This part brings the torque out of a robot's joint drive: 60 N m at peak, reversing at every step. Depths are from the output face into the drive. A bearing ring of 30 mm bore lies from 9 to 17 mm deep. From behind, the gear's output ring fills that bore up to 13.5 mm; it has M3 threads on an 8 mm radius at 0, 120 and 240°, and 4 mm steel pins on an 11 mm radius at 60, 180 and 300°, which run out to 2.5 mm past the output face. A shaft seal for 35 mm runs between 3.5 and 7.5 mm deep. The limb's frame has a 35 mm pilot recess and six M4 screws on a 12 mm radius, 25° either side of the M3 positions, which enter up to 7 mm. A cable tube, 8 mm outside and 7 inside, comes up the axis to 5.9 mm deep. 42,000 a year.

Nearly every surface is round about one axis, so it is turned from bar and then drilled. I take 7075-T6 because the torque reverses on short threads and reamed holes.

The hub, 30.01 mm across, presses into the bearing ring and stops 0.1 mm short of the gear ring. Three M3 screws pull the two together, so they clamp the bearing between them and not each other. Their heads sink in counterbores 5.4 mm deep and leave the output face free.

The front part is 34.96 mm across and does two jobs: the seal runs on it, and its end centres the frame. Bare, this aluminium has about 175 HV, and a seal lip needs 300 or more, or it wears a groove and leaks. So I have this band hard-anodised, 30 µm thick and at least 300 HV, and polished to Ra 0.2 to 0.8 µm. Half of the layer grows outward, so the band is turned to 34.93 mm and finishes at 34.96 mm. Caps over the hub and the output face keep these, the holes and the threads bare. The pins pass through reamed holes over the whole 13.4 mm. Even without friction, 60 N m is 1.8 kN a pin, or 34 MPa on the aluminium.

The cable tube enters 7.5 mm and stops on a shoulder. Between counterbores and M4 holes only 0.8 mm of metal is left, so the hole pattern needs care.

The part in CadQuery (millimetres):

```python
"""Large output flange."""

import math
import cadquery as cq


def sin(degrees):
    return math.sin(math.radians(degrees))


def cos(degrees):
    return math.cos(math.radians(degrees))


def tan(degrees):
    return math.tan(math.radians(degrees))


def polar(radius, angle):
    return radius * cos(angle), radius * sin(angle)


PITCH = {2: 0.4, 2.5: 0.45, 3: 0.5, 4: 0.7, 5: 0.8, 6: 1, 8: 1.25}
CLEAR = {2: 2.4, 2.5: 2.9, 3: 3.4, 4: 4.5, 5: 5.5}
DRILL_POINT = 140
LEAD_IN = 0.3
PILOT_PLAY = 0.04  # comes off the spigot


def ring_of(radius, angles):
    return [polar(radius, a) for a in angles]


def turned(profile):
    """A solid of revolution about z through (radius, z) points."""
    return cq.Workplane("XZ").polyline(profile).close().revolve(360, (0, 0, 0), (0, 1, 0))


def tapped(size, grip):
    """A blind thread for a screw that goes in so far."""
    r, core = size / 2, (size - PITCH[size]) / 2
    depth, tap = grip + 3.2 * PITCH[size], grip + 1.6 * PITCH[size]
    return turned([(0, 1), (r, 1), (r, -tap), (core, -tap), (core, -depth), (0, -depth - core / tan(DRILL_POINT / 2))])


RING_SPIGOT = 3.5
LIP = 1.5  # in front of the output bearing
BEARING_W = 8
PLATE_T = 2.5
BEARING_TIGHT = 0.01
TUBE_D, TUBE_WALL, TUBE_L, TUBE_STOP = 8, 0.5, 50, 0.8
SENSOR_T, SENSOR_GAP = 0.9, 0.9  # nothing under the board is taller than the sensors
HUB_SCREWS, HUB_PINS, HUB_RECESS = (0, 120, 240), (60, 180, 300), 5.4
OUTPUT_SCREWS = [a + s * 25 for a in HUB_SCREWS for s in (-1, 1)]
GLUE_GAP = 0.05


class Drive:
    def __init__(self, face, flange, bearing, gear_w, stator, output, hub, pins, disc):
        self.face = face  # the housing's mounting face
        self.flange = flange
        self.bearing = bearing
        self.gear_w = gear_w
        self.stator = stator  # outside, bore, stack, length over the windings
        self.output = output  # each screw circle: size, radius, length
        self.hub = hub
        self.pins = pins  # diameter, radius
        self.disc = disc  # thickness of the frame's disc that is screwed to the output

    @property
    def bearing_front(self):
        return self.face - LIP

    @property
    def gear_front(self):
        return self.bearing_front - BEARING_W

    @property
    def gear_back(self):
        return self.gear_front - self.gear_w

    @property
    def motor_front(self):
        return self.gear_back - PLATE_T - 0.5

    @property
    def motor_back(self):
        return self.motor_front - self.stator[3]

    @property
    def magnets(self):
        return self.ledge + SENSOR_T + SENSOR_GAP

    @property
    def ledge(self):
        return self.motor_back - 5.5


LARGE = Drive(face=-7.5, flange=35, bearing=(30, 46), gear_w=11, stator=(60, 43, 15, 22),
              output=(4, 12, 12), hub=(3, 8, 12), pins=(4, 11), disc=5)


def flange_outside(g):
    """From the hub's end to the output face. The seal runs on r, the finished size of a band that is hard-anodised and polished."""
    hub, r, back = (g.bearing[0] + BEARING_TIGHT) / 2, (g.flange - PILOT_PLAY) / 2, g.gear_front + RING_SPIGOT + 0.1
    return [(hub - LEAD_IN, back), (hub, back + LEAD_IN), (hub, g.bearing_front), (r - 0.6, g.bearing_front), (r, g.bearing_front + 1), (r, -LEAD_IN), (r - LEAD_IN, 0)]


def tube_seat(g):
    """From the hub's end to the shoulder that the cable tube stops on."""
    r, back, stop = (TUBE_D + GLUE_GAP) / 2, flange_outside(g)[0][1], g.magnets + TUBE_STOP + TUBE_L
    return [(r + LEAD_IN, back), (r, back + LEAD_IN), (r, stop), (TUBE_D / 2 - TUBE_WALL, stop)]


def tube_mouth():
    r = TUBE_D / 2 - TUBE_WALL
    return [(r + TUBE_WALL, 0), (r, -2 * TUBE_WALL)]


g = LARGE

thread = tapped(g.output[0], g.output[2] - g.disc).val()
threads = (
    cq.Workplane("XY")
    .pushPoints(ring_of(g.output[1], OUTPUT_SCREWS))
    .eachpoint(lambda loc: thread.moved(loc))
)

flange = (
    turned(flange_outside(g) + tube_mouth() + tube_seat(g)[::-1])
    .copyWorkplane(cq.Workplane("XY"))
    .pushPoints(ring_of(g.hub[1], HUB_SCREWS))
    .cboreHole(CLEAR[g.hub[0]], 2 * g.hub[0], HUB_RECESS)
    .copyWorkplane(cq.Workplane("XY"))
    .pushPoints(ring_of(g.pins[1], HUB_PINS))
    .hole(g.pins[0])
    .cut(threads)
)

result = flange
```
